A wearer locks a prosthetic hand by pushing a pin inward with the other hand. Design the button on that pin.

- The pin is steel, 4.94 mm across, with an M2.5 thread in its end. At rest its end stands 8 mm below a flat metal plate.
- Pushing moves the pin 4 mm toward the plate. The button must end the stroke there.
- A return spring sits round the pin, between plate and button: 6.6 mm outside, 0.5 wire, 12 long when free.
- The palm cover has an 11 mm hole round the button. Its outer skin is about 11.5 mm below the plate.
- The fastener is an M2.5 × 8 button-head screw, 4.7 across the head. No metal may touch the finger.
- 30 are made a year.

The stroke sets the height. A cup rises 4 mm from the pin's end toward the plate, so its rim lands after exactly 4 mm and the spring isn't crushed solid. The spring stands inside the 7.4 mm cup, with 0.4 all round, and works between 8 and 4 mm long.

The floor is 2 mm thick and clamped to the pin's end by the screw, which leaves 6 mm of it in the pin. Below the floor a 5.2 mm recess, 4 deep, hides the screw's head.

The button is 10 mm across in its 11 mm hole. At 10 mm high overall it stands about 2.5 proud of the palm at rest, so the fingertip must follow it some 1.5 into the hole. A 1 mm bevel rounds off the pressed edge.

Powder-printed PA12 needs no mould, and its 1.3 mm cup wall is enough for a fingertip's push.

The model, in OpenSCAD:

```openscad
// Lock button. Its origin is the pin's end. The spring stands in its cup, whose rim stops on the base plate.

$fn = 96;

BUTTON_D = 10;
BUTTON_CUP = [7.4, 4];
BUTTON_FLOOR = 2;
BUTTON_SINK = [5.2, 4];
BOARD_HOLE = 2.7;

r = BUTTON_D / 2;
cup = BUTTON_CUP[0];
rim = BUTTON_CUP[1];
sink = BUTTON_SINK[0];
deep = BUTTON_SINK[1];
bore = BOARD_HOLE / 2;
end = -BUTTON_FLOOR - deep;

// A piece turned about Z from its half section, (radius, z).
rotate_extrude()
    polygon([
        [bore, 0],
        [bore, -BUTTON_FLOOR],
        [sink / 2, -BUTTON_FLOOR],
        [sink / 2, end],
        [r - 1, end],
        [r, end + 1],
        [r, rim],
        [cup / 2, rim],
        [cup / 2, 0]
    ]);
```
